This part is a rigid arm of a spraying quadcopter. It joins the centre frame to a motor. Distances run outward from the arm's inner end.

- Inner seat: a 40.1 mm clamping bore from 0 to 54 mm, with a stop lip at 0 that is open to 37 mm. An M4 key screw enters from below at 26 mm.
- Motor clamp: a 40.1 mm bore from 512 to 564 mm, ending at a shoulder that is open to 34 mm for the leads in its upper half; a cover closes the lower half. A 4 mm dowel enters from above at 550 mm.
- The rotor axis is vertical, at 604 mm. Thrust is 67 N in hover and 145 N upward at worst. Flight control needs a stiff arm.
- Two 4.5 mm power leads and one 2.5 mm signal lead pass inside.
- It is exposed to rain, pesticide and fertiliser.
- 600 are needed a year.

Both clamps ask for a round 40 mm outside, and the leads ask for a hollow one. Standard carbon-epoxy tube gives both, and needs only sawing, drilling and sealing.

The length is 564 mm, from the stop lip to the motor clamp's shoulder. The bore is 37 mm, flush with the lip's opening, so the leads meet no step there. At the outer end the clamp's shoulder stands 1.5 mm inside the bore. The leads must run above the middle there, with their centres 6 and 10.5 mm above the axis, which keeps them at least 3 mm clear of shoulder and cover.

Bending peaks at the seat's mouth: 145 N x 550 mm = 80 N m. Over a section modulus of 1,683 mm3 that is 47 MPa. Stiffness decides the material. In phenolic laminate of the same section, at about 7 GPa, the rotor rises 16 mm under hover thrust, which is too soft for flight. The carbon-epoxy tube is therefore ordered with most fibres lengthwise: at about 100 GPa, that cuts the rise to about 1 mm. The cut ends and holes are sealed with thin epoxy, since bare carbon fibres corrode the aluminium clamps in the wet.

Two 4.1 mm holes clock the tube: one in the lower wall at 26 mm, one in the upper wall at 550 mm. Each pierces one wall only. The outer hole lies beyond the clamp's mouth, where little bending is left.

The part in CadQuery (millimetres):

```python
"""Fixed tube: carbon-epoxy, most fibres lengthwise, its cut ends and holes sealed with thin epoxy."""

import cadquery as cq

ROTOR_R = 760
TUBE_D, TUBE_ID = 40, 37  # bore
KEY_HOLE = {3: 3.1, 4: 4.1}  # for a screw or dowel that clocks a piece
SEAT_IN = 154
SEAT_L = 56
SEAT_LIP = 2
SEAT_MID, TUBE_IN = SEAT_IN + SEAT_L / 2, SEAT_IN + SEAT_LIP  # the tube stops on the seat's lip
TUBE_END = -40
MOUNT_PIN_X = -54

ARM_END = ROTOR_R + TUBE_END
SEAT_HOLE = SEAT_MID - TUBE_IN
MOUNT_HOLE = ROTOR_R + MOUNT_PIN_X - TUBE_IN

seat_drill = (
    cq.Workplane("XY", origin=(SEAT_HOLE, 0, -TUBE_D / 2))
    .circle(KEY_HOLE[4] / 2)
    .extrude(TUBE_D / 4)
)
mount_drill = (
    cq.Workplane("XY", origin=(MOUNT_HOLE, 0, TUBE_D / 2))
    .circle(KEY_HOLE[4] / 2)
    .extrude(-TUBE_D / 4)
)

result = (
    cq.Workplane("YZ")
    .circle(TUBE_D / 2)
    .circle(TUBE_ID / 2)
    .extrude(ARM_END - TUBE_IN)
    .cut(seat_drill)
    .cut(mount_drill)
)
```
